Twelve motor coils must be joined by four copper hoops. This piece holds the hoops apart and leads the coils' ends to them. It rests on an insulating collar; heights run rearward from there, angles counterclockwise from the right-hand horizontal, seen from the front, where the coils lie.

1. Collar: 83 mm outside, with a notch 3 mm wide and 2 mm deep at the bottom. Coil heads end 2 mm below its face.
2. Hoops: 0.8 mm thick, 3 mm high, at 28.5, 31, 33.5 and 36 mm radius. Each is open from 263° to 271° and must not turn. Their tangs stand up rearward for fusing.
3. Coil ends, 0.45 mm wire: twelve at 27.3 mm radius, at 6° and every 30° on; twelve at 37.7 mm, at 18° and every 30° on. They are already wound when the ring goes on.
4. 680 V between hoops, 155 °C.
5. Housing bore 87 mm.
6. 3,000 a year.

The ring goes over a finished winding, so the coil ends cannot be threaded through holes. I give them open notches, 1.6 mm wide: twelve from the bore for the star's ends and twelve from the rim for the phases'. Each wire is laid in from the side.

Four concentric grooves, 1 mm wide and 4 mm deep, take the hoops. A 3 mm hoop then lies 1 mm below the surface, with a wall about 1.4 mm thick at the groove's mouth between neighbours. The grooves stop at a 7° dam that fills the hoops' gap, which clocks them.

A skirt, 3 mm deep and 86 mm outside, centres the ring on the collar, and a key 2.7 mm wide drops into its notch. PPS with glass stands the winding's heat and moulds thin walls. Grooves and notches all run along the axis, so the mould needs no slides.

CAD program (FreeCAD, mm):

```python
"""Connection ring."""

import math

import FreeCAD as App
import Part
from FreeCAD import Vector

skin_draft = 1
teeth = 12
cap_d = 86
collar_d = 83
collar_notch = (3, 2)  # clocks the connection ring: width, depth
ring_floor, ring_wall, ring_height, ring_skirt, ring_notch = 1.5, 1, 5.5, 3, 1.6
bus_strip = 0.8
bus_groove = 1
bus_start = 271
bus_sweep = 352
bus_radii = {name: 28.5 + 2.5 * k for k, name in enumerate(("star", "U", "V", "W"))}
star_end, phase_end = (27.3, -9), (37.7, 3)  # where a coil's ends leave it: radius, angle from its tooth
tooth_angles = [(k + 0.5) * 360 / teeth for k in range(teeth)]
tooth_phases = ["WUV"[k % 3] for k in range(teeth)]
origin, z_axis = Vector(0, 0, 0), Vector(0, 0, 1)


def slope(depth, angle):
    return abs(depth) * math.tan(math.radians(angle))


def turned(*profile, start=0, sweep=360):
    """A body of revolution about Z from (diameter, z) corners."""
    points = [Vector(d / 2, 0, z) for d, z in profile]
    face = Part.Face(Part.makePolygon(points + points[:1]))
    face.rotate(origin, z_axis, start)
    return face.revolve(origin, z_axis, sweep)


def coil_leads():
    """Each coil's two ends: the bus wire that it goes to, its radius and its angle."""
    return [(wire, radius, angle + turn) for angle, phase in zip(tooth_angles, tooth_phases) for wire, (radius, turn) in (("star", star_end), (phase, phase_end))]


def ring_moulding():
    """Without its notches. z = 0 lies on the insulator's collar; the grooves open toward the rear, -Z, and a dam across them clocks the bus wires."""
    inner = bus_radii["star"] - bus_groove / 2 - ring_wall
    outer = bus_radii["W"] + bus_groove / 2 + ring_wall
    depth = ring_height - ring_floor
    lean = slope(depth, skin_draft)
    ring = turned((2 * inner, 0), (collar_d + 0.3, 0), (collar_d + 0.4, ring_skirt), (cap_d, ring_skirt), (cap_d - 0.2, -ring_floor),
                  (2 * outer, -ring_floor), (2 * (outer - lean), -ring_height), (2 * (inner + lean), -ring_height))
    for radius in bus_radii.values():
        top, bottom = bus_groove / 2, bus_groove / 2 + lean
        groove = turned((2 * (radius - bottom), -ring_height), (2 * (radius + bottom), -ring_height),
                        (2 * (radius + top), -ring_floor), (2 * (radius - top), -ring_floor),
                        start=bus_start - 0.5, sweep=bus_sweep + 1)
        ring = ring.cut(groove)
    width = collar_notch[0] - 0.3
    key = Part.makeBox(width, 2.4, collar_notch[1] - 0.2, Vector(-width / 2, -collar_d / 2 + 0.6 - 1.2, 0))
    return ring.fuse(key).removeSplitter()


def ring_notches():
    """The coils' ends are laid into these from the side: the star's from the bore, the phases' from the rim."""
    cores = []
    for wire, radius, angle in coil_leads():
        start = bus_radii[wire] - bus_strip / 2 - 7 if wire == "star" else radius - 0.4
        core = Part.makeBox(7, ring_notch, 2 * ring_height + 1, Vector(start, -ring_notch / 2, -ring_height - 0.5))
        core.rotate(origin, z_axis, angle)
        cores.append(core)
    return Part.makeCompound(cores)


result = ring_moulding().cut(ring_notches()).removeSplitter()
Part.show(result)
```
